- Job: close a small servo's case from below, keep dust out and hold up its circuit board.
- Datum: middle of the outer base, z up, y toward the lead; mm.
- The case above meets it at z 4.2, outline 20.1x40.8 with 1.4 corners. A spigot on that case reaches down to 3.5, set in 0.6 at the sides and 0.65 at the ends. In its corners, a column of 2.05 radius round each screw also ends at 3.5.
- Four 2x30 screws enter from below at (±7.7, ±18.05). Heads are 3.8 across and 1.7 high and must not stand proud; tips may not pass z 32.5.
- Board: underside 8.4, 17.2 wide. Ledges on the case above stop it from rising at y 0.8 and 14.4, outside x ±7.7.
- Motor at y -10 reaches down to z 1.7.
- A lead boot needs the lower half of a 6x3.2 opening, centred on z 4.2 in the +y end.
- Dusty use; 50,000 a year.

A shallow tray with a few upright features suits a plain two-plate mould. It is PA6-GF30, with a 1.2 floor that leaves 0.5 under the motor.

The screws set the corners. A seat at z 1.9 sinks a 1.7 head and stops the tip at 31.9, inside its limit. Solid pads above the heads run up to 3.5, so each screw clamps through 1.6 mm of plastic straight against the case above.

The rim is recessed by 0.7 and leaves an outer lip of 0.5, which covers the spigot and makes dust turn a corner. Four posts, 1.1 x 1.5 at the foot, stand under the board's ledges. They end at 8.15, so the board has 0.25 of play and is never bent when the screws are tightened. Low ribs tie the posts to the side walls. The base has an 0.8 radius.

The model, in FreeCAD:

```python
"""Bottom cover."""

import math
import FreeCAD as App
import Part
from FreeCAD import Vector

CASE_W = 20.1
CASE_L = 40.8
CORNER_R = 1.4
WALL = 1.2
RIB_T = 0.85
DRAFT = 0.5
INSIDE_R = 0.5
LOWER_SEAM = 4.2
LOWER_LAP = 0.7
LOWER_LIP = 0.5
BASE_R = 0.8
SCREW_X = 7.7
SCREW_Y = 18.05
SCREW_SEAT_Z, SCREW_HOLE_D, COLUMN_R, HEAD_ROOM_R = 1.9, 2.2, 2.05, 2.1
PLAY = 0.05
EDGE = 0.1
LEAD_IN = 0.3
BOARD_Z = 8.4
LEDGE_X, LEDGE_YS, LEDGE_T, BOARD_PLAY = 7.7, (0.8, 14.4), 1.1, 0.25
NOTCH_W = 6.0
NOTCH_H = 3.2


def lean(height):
    """What the draft takes off a side over this height."""
    return height * math.tan(math.radians(DRAFT))


def rounded_rectangle(center, width, length, radius):
    """A level face with rounded corners."""
    x, y = width / 2 - radius, length / 2 - radius
    up = Vector(0, 0, 1)
    corners = [(x, y, 0), (-x, y, 90), (-x, -y, 180), (x, -y, 270)]
    arcs = [Part.makeCircle(radius, center + Vector(cx, cy, 0), up, a, a + 90) for cx, cy, a in corners]
    sides = [
        Part.makeLine(center + Vector(x, y + radius, 0), center + Vector(-x, y + radius, 0)),
        Part.makeLine(center + Vector(-x - radius, y, 0), center + Vector(-x - radius, -y, 0)),
        Part.makeLine(center + Vector(-x, -y - radius, 0), center + Vector(x, -y - radius, 0)),
        Part.makeLine(center + Vector(x + radius, -y, 0), center + Vector(x + radius, y, 0)),
    ]
    return Part.Face(Part.Wire([edge for pair in zip(arcs, sides) for edge in pair]))


def case_outline(z, inset=0.0):
    """The case's outline at height z, set in by inset."""
    inset += lean(abs(z - LOWER_SEAM))
    return rounded_rectangle(Vector(0, 0, z), CASE_W - 2 * inset, CASE_L - 2 * inset, max(CORNER_R - inset, 0.4))


def corner_blocks(z, radius):
    """Four blocks that reach from the corners to this radius round the case screws."""
    reach = 3
    size = 2 * (radius + reach)
    return Part.makeCompound([
        rounded_rectangle(Vector(sx * (SCREW_X + reach), sy * (SCREW_Y + reach), z), size, size, radius)
        for sx in (-1, 1) for sy in (-1, 1)
    ])


def room_outline(z):
    """The inside of a shell at height z, between the four screw columns."""
    return case_outline(z, WALL).cut(corner_blocks(z, COLUMN_R))


def level_edges(shell, z):
    """The edges of the largest level face at height z."""
    level = [f for f in shell.Faces if f.BoundBox.ZMin > z - PLAY and f.BoundBox.ZMax < z + PLAY]
    return max(level, key=lambda f: f.Area).Edges


def rectangle(x, y, z, width, length):
    """A level rectangle round a centre."""
    w, l = width / 2, length / 2
    return Part.makePolygon([
        Vector(x - w, y - l, z), Vector(x + w, y - l, z),
        Vector(x + w, y + l, z), Vector(x - w, y + l, z), Vector(x - w, y - l, z),
    ])


pad_z = LOWER_SEAM - LOWER_LAP
cover = Part.makeLoft([case_outline(0).OuterWire, case_outline(LOWER_SEAM).OuterWire], True, True)
cover = cover.makeFillet(BASE_R, level_edges(cover, 0))

# tray with a pad over each screw head
cover = cover.cut(case_outline(LOWER_SEAM, LOWER_LIP).extrude(Vector(0, 0, -LOWER_LAP)))
cover = cover.cut(room_outline(pad_z).extrude(Vector(0, 0, -LOWER_LAP)))
floor_room = case_outline(pad_z - LOWER_LAP, WALL).cut(corner_blocks(pad_z - LOWER_LAP, HEAD_ROOM_R + RIB_T))
cover = cover.cut(floor_room.extrude(Vector(0, 0, WALL + LOWER_LAP - pad_z))).removeSplitter()
cover = cover.makeFillet(INSIDE_R, level_edges(cover, WALL))
cover = cover.cut(corner_blocks(0, HEAD_ROOM_R).extrude(Vector(0, 0, SCREW_SEAT_Z)))
for sx in (-1, 1):
    for sy in (-1, 1):
        cover = cover.cut(Part.makeCylinder(SCREW_HOLE_D / 2, pad_z, Vector(sx * SCREW_X, sy * SCREW_Y, 0)))

# posts that keep the board under its ledges
post_top = BOARD_Z - BOARD_PLAY
post_lean = lean(post_top - WALL)
posts = []
ribs = []
for y in LEDGE_YS:
    for side in (-1, 1):
        x = side * (LEDGE_X + (LEDGE_T - EDGE) / 2)
        posts.append(Part.makeLoft([
            rectangle(x, y, WALL, LEDGE_T, WALL + LEAD_IN),
            rectangle(x, y, post_top, LEDGE_T - 2 * post_lean, WALL + LEAD_IN - 2 * post_lean),
        ], True, True))
        x = side * (CASE_W / 2 - WALL)
        ribs.append(Part.makeBox(WALL, RIB_T, pad_z - WALL, Vector(x - WALL / 2, y - RIB_T / 2, WALL)))
cover = cover.multiFuse(posts).removeSplitter()
cover = cover.multiFuse(ribs).removeSplitter()

# lower half of the boot's notch
notch = Part.makeBox(
    NOTCH_W, 3 * WALL, NOTCH_H,
    Vector(-NOTCH_W / 2, CASE_L / 2 - 1.5 * WALL, LOWER_SEAM - NOTCH_H / 2),
)
cover = cover.cut(notch).removeSplitter()

result = cover
Part.show(result)
```
